Design the hinge edge of a cabinet door leaf that is 725 mm high and 8.5 mm thick, for 1,200 leaves a year. Seen from the hinge axis, the leaf's edge begins 8 mm to the side, its back lies 3 mm behind the axis and its face 5.5 mm in front; its metal frame has M3 threads 17 mm from the axis, at mid-height and 170 and 340 mm above and below. At each end a plastic bush, 10 mm outside and 6.5 mm deep under its flange, takes a pin that reaches up to 8 mm into the part. A fixed jamb leaves a 9.7 mm radius round the axis, shelves come within 10 mm behind it, the soft rim of the floor mat, which begins 9.7 mm to the side, within 6.2 mm along the part's lowest 6 mm, and a bearing may see 200 N.

The same section is wanted over the whole 725 mm: a round barrel to turn in the jamb and a flange to screw to the leaf. That is an extrusion, in aluminium 6063, sawn to length and painted.

The barrel has a 7.5 mm radius, 2.2 mm clear of the jamb. A 9 mm bore runs right through, so only the ends need reaming, to 10 mm and 10 mm deep. That holds the bush and leaves room for the pin's tip. The wall round the bush is 2.5 mm.

The flange is 2.5 mm thick and lies behind the leaf, out to 24 mm from the axis. It ends 5.5 mm behind the axis, which leaves room for low screw heads before the shelves. The floor mat's rim is 0.7 mm clear of the flange and 2.2 mm to the side of the barrel, and the lowest screw, 22.5 mm up, sits above it. A solid web fills the space up to the leaf's edge, with 0.2 mm of play. Five 3.4 mm holes match the frame's threads.

The model, in FreeCAD:

```python
"""Hinge stile."""

import math

import FreeCAD as App
import Part
from FreeCAD import Vector

HINGE_X, HINGE_Y = 204, 250
HINGE_PIN = 8
HINGE_PIN_L = 10
DOOR_H = 725
LEAF_X = (2, 196)  # from the centre line
PANE_T = 4
BORDER_T = 4
PANE_TAPE = 0.5
BORDER_Y = HINGE_Y - 1
PANE_Y = BORDER_Y + PANE_TAPE + (PANE_T + BORDER_T) / 2
LEAF_BACK = BORDER_Y - BORDER_T / 2
STILE_R, STILE_FLANGE, STILE_SCREW_X, STILE_SCREW_ZS = 7.5, (24, 2.5), 17, range(-340, 341, 170)
SIDES = (1, -1)


def stile_section(z):
    back, butt, face = HINGE_Y - LEAF_BACK, LEAF_X[1] + 0.2 - HINGE_X, HINGE_Y - PANE_Y - PANE_T / 2
    front = back + STILE_FLANGE[1]
    # the round runs into the flat sides at these two points
    start = Vector(-math.sqrt(STILE_R**2 - face**2), face, z)
    end = Vector(-math.sqrt(STILE_R**2 - front**2), front, z)
    arc = Part.Arc(start, Vector(STILE_R, 0, z), end).toShape()
    flats = Part.makePolygon([
        end,
        Vector(-STILE_FLANGE[0], front, z),
        Vector(-STILE_FLANGE[0], back, z),
        Vector(butt, back, z),
        Vector(butt, face, z),
        start,
    ])
    return Part.Face(Part.Wire([arc] + flats.Edges))


stile = stile_section(-DOOR_H / 2).extrude(Vector(0, 0, DOOR_H))
stile = stile.cut(Part.makeCylinder((HINGE_PIN + 1) / 2, DOOR_H, Vector(0, 0, -DOOR_H / 2)))
for s in SIDES:
    bush = Part.makeCylinder((HINGE_PIN + 2) / 2, HINGE_PIN_L, Vector(0, 0, s * DOOR_H / 2), Vector(0, 0, -s))
    stile = stile.cut(bush)  # 10 H7 for the bush
for z in STILE_SCREW_ZS:
    stile = stile.cut(Part.makeCylinder(3.4 / 2, 2 * STILE_R, Vector(-STILE_SCREW_X, -STILE_R, z), Vector(0, 1, 0)))

result = stile.removeSplitter()
Part.show(result)
```
